An indoor delivery robot of 110 kg rides on two rocking wheel carriers, and each carrier has two level steel pins held between a pair of upright posts: it rocks on the upper one, and a buffer on the lower one ends its travel. Design the post. It stands on the floor plate and reaches the deck 147 mm above; both plates have an 8.4 mm hole on its axis. The pins are 15.96 mm thick with an M8 thread in each end. Their centres lie 71 and 120 mm above the floor plate, and each pin must enter the post by 3 mm. A tyre turns about 25 mm from the face that the pins enter, so the post has to stay within 22 mm of that face. The upper pin carries 412 N at rest. Of this, 200 N comes from the wheel, whose middle lies 70 mm to the side of the carrier's, and the middles of the pin's two seats are 43.4 mm apart. So the post on the wheel's side takes 206 + 200 × 70 / 43.4 = 530 N; sills treble this to 1,590 N. We need 4,000 a year.

The post has to hold two pins in line and keep two plates 147 mm apart, in little width. I saw it from 16 × 20 mm flat bar of 6061-T6, face it to length and mill the pin seats from one side, so that both sit true to each other.

The seats are 16.05 mm wide and 3 mm deep. A shock of 1,590 N presses on 16 × 3 mm, which is 33 MPa; 6061-T6 yields at about 240 MPa. The 20 mm width leaves 2 mm of wall on each side of a seat. The 16 mm thickness stays clear of the tyre.

Behind each seat an 8.4 mm hole runs through, so an M8 screw from the far side pulls the pin home. Both ends are tapped M8, 15 mm deep. The drill's tip then stops 1.8 mm short of the upper cross hole.

The part in build123d (millimetres):

```python
"""Rocker post. Stands between belly and deck, one on each side of a carrier, and seats the ends of its two pins."""

from math import atan2, cos, radians, tan
from build123d import *

CLOSE = {4: 4.3, 8: 8.4}
BELLY_Z = 40
BELLY_T = 4
BASE_DECK_Z = 191
BELLY_TOP = BELLY_Z + BELLY_T
POST_THREAD = 14
PIVOT_Y = 70
PIVOT_Z = 164
ROCKER_PIN_D = 16
PIN_SEAT = 3
ROCKER_POST = (16, 20)
ROCKER_POST_THREAD = 15
BUFFER_Z = 115
UP = (0, 0, 1)
DOWN = (0, 0, -1)


def level(z):
    return Plane.XY.offset(z)


def side_plane(x):
    return Plane.YZ.offset(x)


def slope(angle):
    return tan(radians(angle))


def oblong(u0, u1, v0, v1, r=0):
    return [(u0, v0, r), (u1, v0, r), (u1, v1, r), (u0, v1, r)]


def centred(width, height, r=0, at=(0, 0)):
    return oblong(at[0] - width / 2, at[0] + width / 2, at[1] - height / 2, at[1] + height / 2, r)


def outline(corners, inset=0):
    """The face inside rounded corners, with every side moved in by inset."""
    points, runs = [Vector(u, v) for u, v, _ in corners], []
    for k, point in enumerate(points):
        come, go = (point - points[k - 1]).normalized(), (points[(k + 1) % len(points)] - point).normalized()
        turn = atan2(come.cross(go).Z, come.dot(go))
        point = point + Vector(UP).cross(come + go) * (inset / (1 + come.dot(go)))
        r = corners[k][2] and max(corners[k][2] - (inset if turn > 0 else -inset), 0.5)
        leg = r * abs(tan(turn / 2))
        runs.append((point - come * leg, point + (go - come).normalized() * r * (1 / cos(turn / 2) - 1), point + go * leg, r))
    edges = []
    for k, (start, middle, end, r) in enumerate(runs):
        if (start - runs[k - 1][2]).length > 1e-5:
            edges.append(Edge.make_line(runs[k - 1][2], start))
        if r:
            edges.append(Edge.make_three_point_arc(start, middle, end))
    return Face(Wire(edges))


def pad(corners, plane, depth, draft=0, inset=0):
    """An outline extruded from a plane; with draft it narrows on its way."""
    with BuildPart() as part:
        if draft:
            loft([plane * outline(corners, inset), plane.offset(depth) * outline(corners, inset + abs(depth) * slope(draft))], ruled=True)
        else:
            extrude(plane * outline(corners, inset), depth, dir=plane.z_dir)
    return part.part


def pins(plane, places, d, depth, draft=0):
    """Round bosses or holes from a plane; with draft they widen on their way."""
    way, far = plane.z_dir * (1 if depth > 0 else -1), d / 2 + abs(depth) * slope(draft)
    seats = [Plane(plane.from_local_coords(place), z_dir=way) for place in places]
    return [Solid.make_cone(d / 2, far, abs(depth), seat) if draft else Solid.make_cylinder(d / 2, abs(depth), seat) for seat in seats]


def drill(plane, places, d, depth):
    add(pins(plane, places, d, depth), mode=Mode.SUBTRACT)


def turned(profile):
    """A half section of (radius, height) points revolved about z."""
    with BuildPart() as part:
        with BuildSketch(Plane.XZ):
            Polygon(*profile, align=None)
        revolve(axis=Axis.Z)
    return part.part


ROCKER_PINS = [(PIVOT_Y, PIVOT_Z), (PIVOT_Y, BUFFER_Z)]
POST_H = BASE_DECK_Z - BELLY_TOP


def tap(plane, places, thread, core, depth=POST_THREAD):
    """Blind tapped holes along a plane's normal."""
    floor = depth + 4
    hole = turned([(0, 0), (thread / 2, 0), (thread / 2, depth), (core / 2, depth), (core / 2, floor), (0, floor + core / 2 / slope(59))])
    add([plane * Pos(place) * hole for place in places], mode=Mode.SUBTRACT)


face, places = side_plane(ROCKER_POST[0] / 2), [(0, z - BELLY_TOP) for _, z in ROCKER_PINS]
with BuildPart() as part:
    add(pad(centred(*ROCKER_POST), level(0), POST_H))
    drill(face, places, CLOSE[8], -ROCKER_POST[0])
    drill(face, places, ROCKER_PIN_D + 0.05, -PIN_SEAT)
    for end in (level(0), Plane((0, 0, POST_H), z_dir=DOWN)):
        tap(end, [(0, 0)], 8, 6.8, ROCKER_POST_THREAD)

result = part.part
```
